Design the upper cover for the electronics on the back of a wearable leg exoskeleton, 30 a year. It closes against a flat 6.35 mm backplate. Heights count from the centreline of a 38.1 mm square beam that crosses the plate's rear face, depths from that face.

Under the cover are a battery 130 wide, 105 high and 76 mm deep, centred at 107; a circuit board 150 × 110 mm centred at 241; and cables out to 95 mm deep. M4 screws come through the plate at 35 and 265, 84 mm either side of the middle. The left wall takes an M16 stop button at height 40, depth 80, and two M12 fittings at height 85, depths 48 and 82. At the beam's centreline it meets a lower cover 196 mm wide and 143 mm deep, with 28 mm edge radii. Stay within 120 mm of the middle, clear of the therapist's grips, and below 315 mm. It gets knocked and wiped.

Thirty covers a year don't pay for a mould, and the shape curves two ways with bosses inside, so I print it in PA12 powder and paint it to wipe clean. The wall is 2.5 mm.

The outside is 196 mm wide and 308 mm high. It is 112 mm deep at the top, which clears the cables, and sweeps out to 143 mm at the joint to meet the lower cover. Edges of 28 mm and a 40 mm radius at the top leave no corner to catch.

Four 12 mm bosses stand on the plate at the screw points. Each has a 5 mm hole, 11 mm deep, for a pressed-in M4 thread insert, because bare nylon threads wear when the cover comes off for service. A 4 mm rib ties each boss to the side wall.

The lower edge stops 0.3 mm above the beam's centreline, so the two covers never fight each other, and a notch lets the beam through. The left wall has one 16.4 mm hole and two of 12.4 mm for the button and fittings.

The part in CadQuery (millimetres):

```python
"""Upper pack shell.

x is the wearer's right, y up and z the depth from the plate's rear face. The beam's centreline is at y = 1100: take 1100 off y for the brief's heights.
"""

import cadquery as cq

PACK_HALF, PACK_Z, PACK_WALL, PACK_EDGE_R = 98, (972, 1408), 2.5, 28
PACK_BACK = ((112, PACK_Z[1], 40), (122, 1200, 300), (170, PACK_Z[0], 45))  # depth, height, radius
PACK_SCREWS = ((84, 1135), (84, 1365))
PELVIS_Z = 1100
PELVIS = 38.1
PACK_STOP, PACK_JACK, PACK_SWITCH = (80, 1140), (48, 1185), (82, 1185)
SIDES = (1, -1)


def span(pair):
    return pair[1] - pair[0]


def block(xs, ys, zs):
    """A box between limits."""
    return cq.Workplane("XY", origin=(xs[0], ys[0], zs[0])).box(span(xs), span(ys), span(zs), centered=False)


def about(width, middle=0):
    return (middle - width / 2, middle + width / 2)


def both(points):
    return [(s * x, y) for x, y in points for s in SIDES]


def pack_body(wall):
    """The backpack's skin, or with a wall the room in it: a back that sweeps out towards the bottom."""
    (top_depth, top, top_r), (waist_depth, waist, waist_r), (low_depth, low, low_r) = PACK_BACK
    x = wall - PACK_HALF
    bends = [(top - wall, top_depth - wall), (waist, waist_depth - wall), (low + wall, low_depth - 1.25 * wall)]
    points = [(top - wall, -40), *bends, (low + wall, -40)]
    pack = cq.Workplane("YZ", origin=(x, 0, 0)).polyline(points).close().extrude(-2 * x)
    for (y, z), r in zip(bends, (top_r - wall, waist_r + wall, low_r - wall)):
        pack = pack.edges(cq.selectors.NearestToPointSelector((0, y, z))).fillet(r)
    return pack.faces("<X or >X").edges("not <Z").fillet(PACK_EDGE_R - wall)


shell = pack_body(0).cut(pack_body(PACK_WALL))
shell = shell.intersect(block(about(3 * PACK_HALF), (PELVIS_Z + 0.3, PACK_Z[1] + 10), (0, 200)))  # in two to fit the printer
shell = shell.cut(block(about(3 * PACK_HALF), about(PELVIS + 1, PELVIS_Z), (0, PELVIS + 0.5)))

screws = both(PACK_SCREWS)
shell = shell.union(cq.Workplane("XY").pushPoints(screws).circle(12 / 2).extrude(14))
for x, y in screws:
    wall_x = PACK_HALF - 1 if x > 0 else 1 - PACK_HALF
    shell = shell.union(block(sorted((x, wall_x)), about(4, y), (0, 7)))
shell = shell.cut(cq.Workplane("XY").pushPoints(screws).circle(5 / 2).extrude(11))

shell = shell.cut(cq.Workplane("YZ").center(PACK_STOP[1], PACK_STOP[0]).circle(16.4 / 2).extrude(-2 * PACK_HALF))
sockets = [(height, depth) for depth, height in (PACK_JACK, PACK_SWITCH)]
shell = shell.cut(cq.Workplane("YZ").pushPoints(sockets).circle(12.4 / 2).extrude(-2 * PACK_HALF))

result = shell
```
